- Closes the underside of a guarded quadcopter and carries its video transmitter. It stands on 1.5 mm pads.
- From the plate's centre, x forward, in mm:
  - rotor axes (±32.3, ±34.8); the 50.8 propellers are fitted and removed from below, and blow down through here;
  - M2 posts at (±55.7, ±51.5), (0, ±60.1) and (±33.5, 0); tail screws at (-51, ±10.6);
  - transmitter, 32.5 x 30.5 and turned 45 degrees, with M1.6 screws 18 from centre on both axes. It runs hot. Units with M2 holes on a 20 square, turned likewise, should also fit;
  - a camera stem, 7.7 across, that lands round the front centre post when pushed.
- Screw heads are 1.3 high.
- Load: landing at up to 250 g, and bumps against walls.
- The shop has no carbon sheet. 3,000 a year.

The propellers must pass through, so each rotor gets an empty ring, 53.2 mm inside and 58 outside. That leaves 1.2 mm round the blades, with no spoke in their wake.

All features are through-cuts, which suits 2 mm carbon-epoxy sheet, drilled and routed in one set-up with carbide cutters and the dust drawn off. Nothing is counterbored: the 1.3 mm screw heads stay 0.2 mm off the table on their 1.5 mm pads.

Under the transmitter I open a window of 16.3 mm radius for cooling. Four tabs reach into it and carry the 20 mm pattern; the M1.6 holes lie just outside the window. A 5 mm bar crosses the front opening. It holds the centre post and gives the camera's stem a place to land.

The rings are the weak spot: 2.4 mm wide, and only 2.1 beside the tail windows. In phenolic I expect a hard bump to break one, which would miss the load in the brief. So I cut the plate from 2 mm carbon-epoxy sheet, which bears some 500 MPa in bending against 100 for phenolic. Its plies lie at 0, 90 and ±45 degrees, because a ring runs in every direction. The shop has none, so the sheet is bought in: some 47 m² a year for 3,000 plates of 123 x 128 mm.

- Bump: take one ring, 2.1 mm wide all round, that meets the wall alone. Its section modulus is 2 x 2.1² / 6 = 1.47 mm³ and its mean radius 27.7 mm, so it breaks at 500 x 1.47 / (0.318 x 27.7) = 83 N. At 50 GPa it has then given 3.4 mm and taken 0.14 J; 250 g at 1 m/s brings 0.125 J. Phenolic, at 7 GPa, would take only 0.04 J. A faster crash can still break a ring.
- Landing: the pads sit 15 mm from the side posts, on ties 3.7 mm wide. One pad alone can take 500 x (3.7 x 2² / 6) / 15 = 82 N, some 33 times the weight of 250 g. In phenolic it would be 16 N.

Carbon also disturbs radio. The ends of the receiver's aerial lie 0.1 mm over the rear rings, which would detune it, so I ask the tail foot's designer to set the aerial 10 mm further back, 8 mm clear of the rings.

CAD program (FreeCAD, mm):

```python
"""Lower plate."""

import math
import FreeCAD as App
import Part
from FreeCAD import Vector

WHEELBASE = 95
MOTOR_X = 32.3
MOTOR_Y = round(math.sqrt((WHEELBASE / 2) ** 2 - MOTOR_X**2), 1)
QUADRANTS = [(-1, -1), (1, -1), (-1, 1), (1, 1)]  # rotors 1 to 4
MOTORS = [(sx * MOTOR_X, sy * MOTOR_Y) for sx, sy in QUADRANTS]
PLATE_T = 2  # carbon-epoxy sheet, plies at 0, 90 and +-45 degrees
M2_CLEAR = 2.2
M16_CLEAR = 1.8
CORNER_R = 0.9  # left by the router in every inside corner
RING_IN, RING_OUT = 26.6, 29
TIE_IN, TIE_OUT, SIDE_POST_Y, BOSS_R = 58.1, 61.8, 60.1, 2.7
BRIDGE_IN, BRIDGE_OUT, BRIDGE_PEAK = 37.8, 41, 0.9
CORNER_POST_R, CORNER_ANGLE, CORNER_BOSS_R, CORNER_SPREAD = 28.75, 35.5, 31.3, 8
CENTRE_POST_X = 33.5
STACK_PITCH, SMALL_STACK_PITCH = 25.5, 20  # standard FPV electronics squares, turned 45 degrees
STACK_R = STACK_PITCH / math.sqrt(2)
TAIL_X, TAIL_Y, TAIL_LOBE_R = -51, 10.6, 4.2
TAIL_END = TAIL_X - TAIL_LOBE_R
TAIL_WINDOW, TAIL_WINDOW_R, TAIL_WINDOW_CUT, TAIL_BAR = (-48.3, -22.7), 28.7, 2.8, 3.4
BAY_X, BAY_Y, BAY_HOLE_R, BAY_TAB = 24.3, 22.5, 16.3, [(11, 2.5), (17, 5.8)]
CROSS_BAR_W, NOSE_BAR_X = 5, 47.6
CHIN = [(51.3, 8.8), (55.6, 11.2), (56.7, 21), (40, 21)]


def polar(radius, angle, centre=(0, 0)):
    return (centre[0] + radius * math.cos(math.radians(angle)), centre[1] + radius * math.sin(math.radians(angle)))


def both_sides(points):
    """A closed outline from the points of its left side."""
    return [*points, *[(x, -y) for x, y in reversed(points)]]


def four_corners(point):
    return [(sx * point[0], sy * point[1]) for sx, sy in QUADRANTS]


def on_ring(radius, angle):
    """A place on the front left guard ring."""
    return polar(radius, angle, (MOTOR_X, MOTOR_Y))


def sheet(wire):
    """A piece of the plate's thickness inside a closed wire."""
    return Part.Face(wire).extrude(Vector(0, 0, PLATE_T))


def outline(points):
    """A piece of sheet through points, given either way round."""
    return sheet(Part.makePolygon([Vector(x, y, 0) for x, y in [*points, points[0]]]))


def disc(radius, centre=(0, 0)):
    return Part.makeCylinder(radius, PLATE_T, Vector(centre[0], centre[1], 0))


def bar(width, centre):
    """A bar across the plate between the tail screws' lines."""
    return Part.makeBox(width, 2 * TAIL_Y, PLATE_T, Vector(centre[0] - width / 2, centre[1] - TAIL_Y, 0))


def other_side(shape):
    return shape.mirror(Vector(0, 0, 0), Vector(0, 1, 0))


def rim_wire(solid):
    """The outer wire of a piece's underside."""
    faces = solid.removeSplitter().Faces
    underside = [f for f in faces if abs(f.CenterOfMass.z) < 1e-4][0]
    return underside.OuterWire


def routed(windows, radius=CORNER_R):
    """Windows as a round cutter leaves them."""
    pieces = []
    for solid in windows.Solids:
        core = rim_wire(solid).makeOffset2D(-radius)
        pieces.append(sheet(core.makeOffset2D(radius)))
    return pieces


def rim_of(plan, radius=CORNER_R):
    """An outline as a round cutter leaves it."""
    return sheet(rim_wire(plan).makeOffset2D(radius).makeOffset2D(-radius))


CORNER_POSTS = four_corners(on_ring(CORNER_POST_R, CORNER_ANGLE))
SIDE_POSTS = [(0, -SIDE_POST_Y), (0, SIDE_POST_Y)]
CENTRE_POSTS = [(-CENTRE_POST_X, 0), (CENTRE_POST_X, 0)]
POSTS = CORNER_POSTS + SIDE_POSTS + CENTRE_POSTS
TAIL_SCREWS = [(TAIL_X, -TAIL_Y), (TAIL_X, TAIL_Y)]
STACK_HOLES = [polar(STACK_R, 90 * k) for k in range(4)]
SMALL_STACK_HOLES = [polar(SMALL_STACK_PITCH / math.sqrt(2), 90 * k) for k in range(4)]


def corner_boss():
    """The pointed swelling of the front left ring round its post."""
    return [on_ring(RING_OUT - 0.1, CORNER_ANGLE - CORNER_SPREAD), on_ring(CORNER_BOSS_R, CORNER_ANGLE - 1.5),
            on_ring(CORNER_BOSS_R, CORNER_ANGLE + 1.5), on_ring(RING_OUT - 0.1, CORNER_ANGLE + CORNER_SPREAD), on_ring(RING_IN, CORNER_ANGLE)]


def cage_outline():
    """The outline of the cage: four discs, the hollow ties between them, post bosses and tail lobes."""
    drop = TIE_OUT - MOTOR_Y
    tie_r = (MOTOR_X**2 + drop**2 - RING_OUT**2) / (2 * (RING_OUT - drop))
    x, y = on_ring(RING_OUT, math.degrees(math.atan2(drop + tie_r, -MOTOR_X)))
    waist = MOTOR_Y - RING_OUT
    right, left = Vector(MOTOR_X, waist, 0), Vector(-MOTOR_X, waist, 0)
    tie_start, tie_end = Vector(x, y, 0), Vector(-x, y, 0)
    side = sheet(Part.Wire([
        Part.LineSegment(left, right).toShape(),
        Part.Arc(right, Vector(MOTOR_X + RING_OUT, MOTOR_Y, 0), tie_start).toShape(),
        Part.Arc(tie_start, Vector(0, TIE_OUT, 0), tie_end).toShape(),
        Part.Arc(tie_end, Vector(-MOTOR_X - RING_OUT, MOTOR_Y, 0), left).toShape(),
    ]))
    side = side.multiFuse([
        outline(corner_boss()),
        outline([(-u, v) for u, v in corner_boss()]),
        disc(BOSS_R, (0, SIDE_POST_Y)),
    ]).removeSplitter()
    half_width = TAIL_Y + TAIL_LOBE_R
    tail = Part.makeBox(-TAIL_END, 2 * half_width, PLATE_T, Vector(TAIL_END, -half_width, 0))
    tail = tail.makeFillet(TAIL_LOBE_R, [e for e in tail.Edges if e.BoundBox.ZLength > PLATE_T / 2])
    return side.multiFuse([other_side(side), tail]).removeSplitter()


def side_windows(deck_y):
    """The two windows between the rings of each side, and the bridge that parts them."""
    reach = MOTOR_X - RING_OUT + 1
    windows = outline([(-MOTOR_X / 2, deck_y), (MOTOR_X / 2, deck_y), (MOTOR_X / 2, TIE_IN), (-MOTOR_X / 2, TIE_IN)])
    for motor in MOTORS[2:]:
        windows = windows.cut(disc(RING_OUT, motor))
    windows = windows.cut(outline([(-reach, BRIDGE_IN), (reach, BRIDGE_IN), (reach, BRIDGE_OUT), (0, BRIDGE_OUT + BRIDGE_PEAK), (-reach, BRIDGE_OUT)]))
    windows = windows.cut(disc(BOSS_R, (0, SIDE_POST_Y)))
    pieces = routed(windows)
    return pieces + [other_side(piece) for piece in pieces]


def tail_window():
    """The waisted opening between the rear rings."""
    back, front = TAIL_WINDOW
    window = outline(both_sides([(front, TAIL_Y), (back + TAIL_Y - 2 * TAIL_WINDOW_CUT + 1, TAIL_Y), (back, 2 * TAIL_WINDOW_CUT)]))
    for motor in MOTORS[::2]:
        window = window.cut(disc(TAIL_WINDOW_R, motor))
    return window


def tail_windows():
    """That opening, crossed by the bar that carries the rear centre post."""
    windows = tail_window().cut(bar(TAIL_BAR, CENTRE_POSTS[0]))
    windows = windows.cut(disc(BOSS_R, CENTRE_POSTS[0]))
    return routed(windows)


def bay_windows():
    """The cooling window under the transmitter with its four tabs, and the two windows under the camera."""
    bay = disc(BAY_HOLE_R)
    for k in range(4):
        bay = bay.cut(outline(both_sides(BAY_TAB)).rotated(Vector(0, 0, 0), Vector(0, 0, 1), 90 * k))
    camera = outline(both_sides([(BAY_X, TAIL_Y), (NOSE_BAR_X, TAIL_Y)]))
    for motor in MOTORS[1::2]:
        camera = camera.cut(disc(RING_OUT, motor))
    camera = camera.cut(bar(CROSS_BAR_W, CENTRE_POSTS[1]))
    return routed(bay) + routed(camera)


def make_lower_plate():
    cut_outs = side_windows(BAY_Y) + bay_windows() + tail_windows()
    blank = cage_outline().fuse(outline(both_sides([*CHIN, (-BAY_X, CHIN[-1][1])])))
    plate = rim_of(blank)
    plate = plate.cut([disc(RING_IN, motor) for motor in MOTORS])
    plate = plate.cut(cut_outs)
    for spots, d in ((POSTS + TAIL_SCREWS + SMALL_STACK_HOLES, M2_CLEAR), (STACK_HOLES, M16_CLEAR)):
        plate = plate.cut([disc(d / 2, spot) for spot in spots])
    return plate.removeSplitter()


result = make_lower_plate()
Part.show(result)
```
